A small two-stroke engine with a generator on its crankshaft stands on a flat bed in a drone. Four screws hold its feet. The crankcase's free end needs a second hold, so that the engine can't rock.

- Crankcase end: an upright face, 96 mm across and flat over the inner 86 mm, with four M6 threads at (±25, ±25) mm about the crankshaft's axis.
- Bed: 4 mm plate, 74 mm below that axis. It has two 5.5 mm holes, 24 mm to each side of the axis and 19 mm out from the crankcase's face.
- The feet set the engine's height; this part mustn't lift or strain it.
- Load: engine and generator weigh 7 kg. In a hard landing this part takes up to 100 N across the crankshaft, at its height.
- Constant vibration, oil and salt air.
- 30 a year.

An angle of 3 mm 5052-H32, laser cut and bent, joins the upright face to the bed. The alloy takes the 4 mm bend radius well and stands salt air bare.

The upright is 90 mm wide and ends in a 45 mm radius round the crankshaft's axis, inside the crankcase's outline. It is stiff across the crankshaft, the way the engine would rock. It has a 44 mm window in the middle.

A bend is never exact in height, so the four upper holes are 7.2 mm for M6 screws. That lets the bracket settle by 0.6 mm any way before it is tightened, and the engine stays down on its feet.

The foot is 28 mm deep. The landing load tips the bracket with 100 N × 74 mm, which pulls 154 N on one bolt 48 mm from the other. Over 12 mm from the bend that gives about 27 MPa in the foot.

CAD program (OpenSCAD, mm):

```openscad
// Engine bracket.

$fn = 96;
eps = 0.01;

CLEAR_5 = 5.5;  // clearance hole for M5, ISO 273 medium

BAR = 25;
CRADLE_Z = 517;
CRADLE_TOP = CRADLE_Z + BAR;
CRANK_Z = 640;
ISOLATOR_H = 20;
BED_Z = CRADLE_TOP + ISOLATOR_H;
BED_T = 4;
BED_TOP = BED_Z + BED_T;
CRANK_H = CRANK_Z - BED_TOP;
ENGINE_FACE = [[25, 25], [-25, 25], [-25, -25], [25, -25]];
BRACKET_T = 3;
BRACKET_R = 4;
BRACKET_HALF = 45;
BRACKET_FOOT = 28;
BRACKET_HOLES = [[19, -24], [19, 24]];
BRACKET_FLOAT = 1.2;  // play of the screws in the bent bracket
FOOT_CORNER_R = 5;

// Points of an arc about c, from angle a to angle b.
function arc(c, r, a, b, n = 24) =
    [for (i = [0:n]) c + r * [cos(a + (b - a) * i / n), sin(a + (b - a) * i / n)]];

// The section of the bent sheet: an upright on x = 0 and a foot on y = 0.
module folded(height, foot, t, radius) {
    bend = [radius + t, radius + t];
    polygon(concat(
        [[0, height]],
        arc(bend, radius + t, 180, 270),
        [[foot, 0], [foot, t]],
        arc(bend, radius, 270, 180),
        [[t, height]]
    ));
}

// The outline of the upright face, round about the crank.
module face(reach) {
    translate([0, CRANK_H]) circle(reach, $fn = 192);
    translate([-reach, -eps]) square([2 * reach, CRANK_H + eps]);
}

// What a fillet takes off the corner of the foot.
module foot_corner(reach, r) {
    translate([BRACKET_FOOT - r, reach - r, -1])
        linear_extrude(BRACKET_T + 2)
            difference() {
                square(r + 1);
                circle(r);
            }
}

// A hole through the upright face, at (y, z).
module face_hole(d, y, z) {
    translate([0, y, z])
        rotate([0, 90, 0])
            cylinder(d = d, h = 2 * BRACKET_FOOT, center = true);
}

// An angle that stands on the bed; its upright face is x = 0, and its foot points to +x.
module crank_bracket(reach, t, radius, window) {
    difference() {
        intersection() {
            rotate([90, 0, 0])
                linear_extrude(4 * reach, center = true)
                    folded(2 * CRANK_H, BRACKET_FOOT, t, radius);
            translate([-1, 0, 0])
                rotate([90, 0, 90])
                    linear_extrude(BRACKET_FOOT + 2)
                        face(reach);
        }
        foot_corner(reach, FOOT_CORNER_R);
        mirror([0, 1, 0]) foot_corner(reach, FOOT_CORNER_R);
        face_hole(window, 0, CRANK_H);
        for (p = BRACKET_HOLES)
            translate([p[0], p[1], -1])
                cylinder(d = CLEAR_5, h = t + 2);
    }
}

module engine_bracket() {
    difference() {
        crank_bracket(BRACKET_HALF, BRACKET_T, BRACKET_R, 44);
        for (p = ENGINE_FACE)
            face_hole(6 + BRACKET_FLOAT, p[0], CRANK_H + p[1]);
    }
}

engine_bracket();
```
